Two of these roll along the machined steel face of a press bed and keep a hanging carriage upright. The carriage is pushed by hand, so speeds are low.

- The wheel turns about a fixed vertical pin whose axis is 50 mm from the bed face.
- Bearing, already chosen: sealed full complement roller bearing, 25 × 47 × 30 mm, 65 kN static.
- The straps that hold the pin are 36 mm apart. A 2 mm washer lies on each, relieved by 0.5 mm outside the bearing's inner ring. A spacer ring on the pin, 33.5 mm across and 2 mm high, fills the gap between the inner ring and the upper washer.
- Load from the bed: 9.8 kN on each wheel when rolling, 11.6 kN on the braked one when parked.
- A lined brake plunger, 20 mm across, presses on one wheel's rim with 3.5 kN, opposite the bed.
- The bearing must not creep out of the wheel.
- Needed: 80 a year.

The axis distance settles the diameter at 100 mm, and the washers leave room for a width of 32 mm. Chamfers of 1 mm leave a 30 mm contact line. The contact pressure is at most 0.418 √(11,600 × 210,000 / (30 × 50)) = 530 N/mm², which C45 takes without hardening. A plastic tyre would creep flat under a parked load and give the brake a soft rim.

The wheel is turned from bar. The bearing seat is 46.98 mm across, a light press on the 47 mm outer ring, and 30 mm deep. A 2 mm lip at its end, bored 42 mm, stops the outer ring and stays clear of the inner one. The seat is open at the other side, so it is bored and the bearing pressed in from one end.

Between seat and tread the rim is 26.5 mm thick, so the brake's push hardly distorts the bearing.

The model, in build123d:

```python
"""Wheel. Its lip rests on the outer ring of one full roller bearing."""

from build123d import *

WHEEL_D = 100
WHEEL_W = 32
BEARINGS = {"6004": (20, 27, 42, 12), "6804": (20, 23.8, 32, 7), "5005": (25, 34.5, 47, 30)}  # bore, inner ring, outside, width


def outline(plane, corners):
    """A sketch through corners (u, v), or (u, v, radius) where they are rounded."""
    with BuildSketch(plane) as sketch:
        Polygon(*[c[:2] for c in corners], align=None)
        for u, v, *radius in corners:
            if radius:
                fillet(sketch.vertices().sort_by_distance((u, v, 0))[0], radius[0])
    return sketch.sketch


def turn(profile, axis=Axis.Z, plane=Plane.XZ):
    """Revolves a half section (radius, height)."""
    revolve(outline(plane, profile), axis)


_, _, outside, deep = BEARINGS["5005"]
r, seat, lip = WHEEL_D / 2, outside / 2 - 0.01, outside / 2 - 2.5
with BuildPart() as part:
    turn([(lip, deep), (seat, deep), (seat, 0.5), (seat + 0.5, 0), (r - 1, 0), (r, 1), (r, WHEEL_W - 1), (r - 1, WHEEL_W), (lip, WHEEL_W)])

result = part.part
```
